- The middle length of the fender along the starboard side of a 4.3 t vessel that touches ships at 0.5 m/s.
- Stations are from the transom, heights from the vessel's lowest point. It fills the run between seams at 2,240 and 4,640, with 4 mm to each neighbour.
- It is bonded to painted side plating that leans out 4.5° and bulges about 21 mm over this length.
- The neighbours' ends, to be matched (lower edge, crease, upper edge, thickness): about 1,426, 1,802, 1,993, 88 aft; 1,470, 1,850, 2,060, 90 forward. Above the crease their face slopes in at 15°. Their end faces lean away from square to this length, by 2.5° aft and 12° forward.
- Below it, hull fittings reach up to 1,423 near station 3,590.
- Sun, salt water, scraping steel.
- Six a year.

The touch carries ½ × 4,300 × 0.5² = 540 J. If 90 mm of foam may crush by half, the mean force is 540 / 0.045 = 12 kN. On a patch of 300 × 300 that is 133 kPa, which suits a closed-cell foam and spares the plating. A hollow rubber section would have to bend round a changing profile, and six a year justify no mould. So I rout the length from a foam block and give it a sprayed skin against scraping.

The section runs smoothly from end to end and stays above the hull fittings. The fender's common curves alone would match the aft neighbour's heights, but leave the forward end some 21 too high. So lower edge, crease and upper edge come down evenly along the length, by 21 at the forward end. Square ends would let the 4 mm gaps at the plating open to some 8 aft and 23 forward at the face. So each end is cut parallel to its neighbour's, which makes the face longer by 4 aft and 18 forward. There it overhangs the forward neighbour's end, so this length is bonded on after that one.

The back is cut to the plating's bulge, so the glue line stays thin, but for a flat land of 38 at each end, under which it opens to about 1 aft and 2.5 forward. Edges are rounded at 36 below, 40 at the crease and 12 on top. The top edge is still some 34 thick. How the skin wears is to be tested.

The part in CadQuery (millimetres):

```python
"""Mid fender starboard, in its own frame: x forward along its chord, y up the plating, z outward. The origin lies at station 3,440, height 1,028."""

import math
import cadquery as cq

SIDE_T = 5
FLARE, SIDE_DATUM = 4.5, 1100
SIDE_LINE = ((-200, 835), 3, (300, (60000, -3.4), 300, (10000, -14.6), 20, (2000, -17), 1400))
FENDER_ROWS = ((0, 1345, 1690, 1785, 70), (1100, 1385, 1745, 1895, 80), (2200, 1425, 1800, 1990, 88), (3500, 1460, 1845, 2055, 90),
               (4650, 1490, 1870, 2080, 90), (5800, 1510, 1905, 2062, 85), (7000, 1530, 1915, 1995, 70))
FENDER_SEAMS, FENDER_GAP, FENDER_LAND, GLUE_LINE = (40, 2240, 4640, 6980), 4, 40, 0.1
FENDER_BEVEL, FENDER_RADII = 15, (36, 40, 12)  # above the crease; lower edge, crease, upper edge
END_DROP, END_LEANS = 21, (-2.5, 0, 0, 0, 12)  # to meet the neighbours: how far the forward end comes down, and how far each section leans forward
FAR = 12000


def sin(degrees):
    return math.sin(math.radians(degrees))


def cos(degrees):
    return math.cos(math.radians(degrees))


def tan(degrees):
    return math.tan(math.radians(degrees))


def left_of(heading):
    return cq.Vector(-sin(heading), cos(heading))


def rolled_line(line, grow):
    """The runs of a strake's line, moved grow to its left: start, middle, end and, for a bend, its centre."""
    start, heading, runs = line
    pieces, at = [], cq.Vector(*start) + left_of(heading) * grow
    for run in runs:
        if isinstance(run, tuple):
            radius, angle = run
            reach = math.copysign(radius, angle) - grow
            centre = at + left_of(heading) * reach
            middle, end = (centre - left_of(heading + angle * f) * reach for f in (0.5, 1))
            heading += angle
        else:
            centre = None
            end = at + cq.Vector(cos(heading), sin(heading)) * run
            middle = (at + end) * 0.5
        pieces.append((at, middle, end, centre))
        at = end
    return pieces


def height_at(line, x, grow):
    """How far out a strake's line lies at x; its bends all turn inboard."""
    start, _, end, centre = next(piece for piece in rolled_line(line, grow) if x <= piece[2].x)
    if centre is None:
        return start.y + (end.y - start.y) * (x - start.x) / (end.x - start.x)
    return centre.y + math.sqrt((end - centre).Length ** 2 - (x - centre.x) ** 2)


def inboard_of(line, back, grow):
    """All that lies inside a strake."""
    pieces = rolled_line(line, grow)
    first, last = pieces[0][0], pieces[-1][2]
    outline = cq.Workplane("XZ").moveTo(first.x, first.y)
    for _, middle, end, centre in pieces:
        if centre is None:
            outline = outline.lineTo(end.x, end.y)
        else:
            outline = outline.threePointArc((middle.x, middle.y), (end.x, end.y))
    return outline.lineTo(last.x, back).lineTo(first.x, back).close().extrude(FAR, both=True)


def faired(rows, x):
    """The row at x, on smooth curves through the given rows."""
    k = max(0, min(len(rows) - 2, sum(row[0] <= x for row in rows) - 1))
    slopes = [[(q - p) / (b[0] - a[0]) for p, q in zip(a, b)] for a, b in ((rows[max(i - 1, 0)], rows[min(i + 1, len(rows) - 1)]) for i in (k, k + 1))]
    step = rows[k + 1][0] - rows[k][0]
    t = (x - rows[k][0]) / step
    return [(1 + 2 * t) * (1 - t) ** 2 * a + t * (1 - t) ** 2 * step * p + t * t * (3 - 2 * t) * b + t * t * (t - 1) * step * q for a, b, p, q in zip(rows[k], rows[k + 1], *slopes)]


def fender_chord(number):
    """The middle of a side fender's chord in the plane of the side line, the chord's heading, and the fender's half length."""
    ends = [cq.Vector(x, height_at(SIDE_LINE, x, SIDE_T + GLUE_LINE)) for x in (FENDER_SEAMS[number] + FENDER_LAND, FENDER_SEAMS[number + 1] - FENDER_LAND)]
    way = ends[1] - ends[0]
    return (ends[0] + ends[1]) * 0.5, math.degrees(math.atan2(way.y, way.x)), way.Length / 2 + FENDER_LAND - FENDER_GAP / 2


def fender_section(corners, radii):
    """A section's outline, standing on the chord, with its outer corners rounded."""
    low, high = corners[0][0], corners[-1][0]
    points = [(high, 0), *corners[::-1], (low, 0)]
    outline = cq.Wire.makePolygon([cq.Vector(*point) for point in points], close=True)
    for corner, radius in zip(corners, radii):
        vertex = min(outline.Vertices(), key=lambda v: (v.Center() - cq.Vector(*corner)).Length)
        outline = outline.fillet2D(radius, [vertex])
    return outline


def side_fender(number):
    origin, turn, half = fender_chord(number)
    start, heading, runs = SIDE_LINE
    offset = cq.Vector(*start) - origin
    line = ((offset.dot(cq.Vector(cos(turn), sin(turn))), offset.dot(left_of(turn))), heading - turn, runs)  # the side line in the fender's frame
    origin_height = SIDE_DATUM - origin.y * sin(FLARE)

    sections = []
    for k, lean in enumerate(END_LEANS):
        x = half * (k / 2 - 1)
        back = height_at(line, x, SIDE_T + GLUE_LINE)
        _, *heights, thick = faired(FENDER_ROWS, origin.x + x * cos(turn))
        low, knuckle, high = ((z - END_DROP * k / 4 - origin_height) / cos(FLARE) for z in heights)
        corners = [(low, back + thick), (knuckle, back + thick), (high, back + thick - (high - knuckle) * tan(FENDER_BEVEL))]
        plane = cq.Plane(origin=(x, 0, 0), xDir=(0, 1, 0), normal=(cos(lean), 0, -sin(lean)))
        sections.append(fender_section(corners, FENDER_RADII).moved(plane.location))

    fender = cq.Workplane(obj=cq.Solid.makeLoft(sections))
    return fender.cut(inboard_of(line, -1500, SIDE_T + GLUE_LINE))  # a land stays flat at each end


result = side_fender(1)
```
